A laser cutter's screen and keyboard hang on an arm that swings by hand. You design the fixed half of its pivot, 200 a year.

Datum is the pivot's axis and the socket's top face; "out" points away from the machine. The arm's 40 mm spigot reaches 56 down. It turns in two plain bushes of 44 outside: the upper one 24 deep with a 53 flange on top, the lower one from 36 to 56 down. A 60 mm square tube from the machine ends 26 inward of the axis, centred 60 down. Four cables come through it, 71 down, and turn up through the hollow spigot; allow them a 30 mm passage.

A 10 mm pin under the arm, 32 from the axis and 8 deep, must stop the swing 75 degrees to the front and 15 to the rear; with the arm straight out it stands at the rear. An M8 friction screw bears on the spigot from the front, 30 down. The arm weighs 22 kg, about 0.4 m out, and takes 250 N at 0.49 m.

Arm and hand together give 86 + 123 = 209 N m. The bushes' middles are 34 mm apart, so each takes about 6.1 kN, or 7.7 MPa on the shorter one, which steel-backed PTFE bears. Both must be in line, so I turn the socket from S235 round bar with one 44 H7 bore right through. Welding the tube on would pull that bore out of round, so it is first turned to 43 mm and finished to size after welding.

It is 80 mm across and 100 mm high. That leaves room below the spigot for the 30 mm cable hole. A milled flat, 26 mm from the axis, gives the square tube a straight face to weld to; the wall there is only 4 mm, so this joint needs a load test. The flat runs right up to the top face. If it started 24 down, just 6 mm above the tube, the full round would overhang it by 14 mm, and no torch would reach the top seam, which the arm's weight pulls on. The bush's flange stands 0.5 mm over the flat, which does no harm.

The stop is an arc groove in the top, 10.4 mm wide and 9 deep. It just clears the bush's flange on the inside and leaves 2.8 mm of wall outside. The friction screw's thread lies in the 12 mm gap between the bushes.

The model, in CadQuery:

```python
"""Arm socket."""

import math

import cadquery as cq

LEAD_IN = 0.5

ARM_Z = 295
ARM_WAY = 30
ARM_WAY_Z = -11
HUB_D = 80
HUB_FLAT = 26
SOCKET_H = 100
BUSH = (40, 44, 26, 53, 2)
PIVOT_Z = 355
SWING, GROOVE, FRICTION_Z = (-75, 15), (10.4, 9), -30  # swing in degrees from straight out, minus to the front
STOP_PIN_R = 32


def polar(r, angle):
    a = math.radians(angle)
    return (r * math.cos(a), r * math.sin(a))


def groove_end(angle, way):
    """The tip of the groove's round end, beyond the angle in the direction of way."""
    x, y = polar(STOP_PIN_R, angle)
    dx, dy = polar(GROOVE[0] / 2, angle + way * 90)
    return (x + dx, y + dy)


start, end = 90 + SWING[0], 90 + SWING[1]
middle = (start + end) / 2
inner, outer = STOP_PIN_R - GROOVE[0] / 2, STOP_PIN_R + GROOVE[0] / 2

groove = (
    cq.Workplane("XY")
    .moveTo(*polar(outer, start))
    .threePointArc(polar(outer, middle), polar(outer, end))
    .threePointArc(groove_end(end, 1), polar(inner, end))
    .threePointArc(polar(inner, middle), polar(inner, start))
    .threePointArc(groove_end(start, -1), polar(outer, start))
    .close()
    .extrude(-GROOVE[1])
)

flat = (
    cq.Workplane("XY")
    .box(HUB_D - HUB_FLAT, 2 * HUB_D, SOCKET_H, centered=(False, True, False))
    .translate((-HUB_D, 0, -SOCKET_H))
)

arm_way = (
    cq.Workplane("YZ", origin=(-HUB_FLAT, 0, ARM_Z + ARM_WAY_Z - PIVOT_Z))
    .circle(ARM_WAY / 2)
    .extrude(HUB_FLAT)
)

friction_hole = (
    cq.Workplane("XZ", origin=(0, -HUB_D / 2, FRICTION_Z))
    .circle(8 / 2)
    .extrude(-HUB_D / 2)
)

socket = (
    cq.Workplane("XY")
    .circle(HUB_D / 2)
    .extrude(-SOCKET_H)
    .edges("%CIRCLE")
    .chamfer(1)
    .faces(">Z")
    .workplane(origin=(0, 0, 0))
    .hole(BUSH[1])  # two bushes 40 x 44, H7
    .faces(">Z")
    .edges(cq.selectors.RadiusNthSelector(0))
    .chamfer(LEAD_IN)
    .cut(flat)  # up to the top face, so that a torch reaches the tube's top seam
    .cut(groove)
    .cut(arm_way)
    .cut(friction_hole)
)

result = socket
```
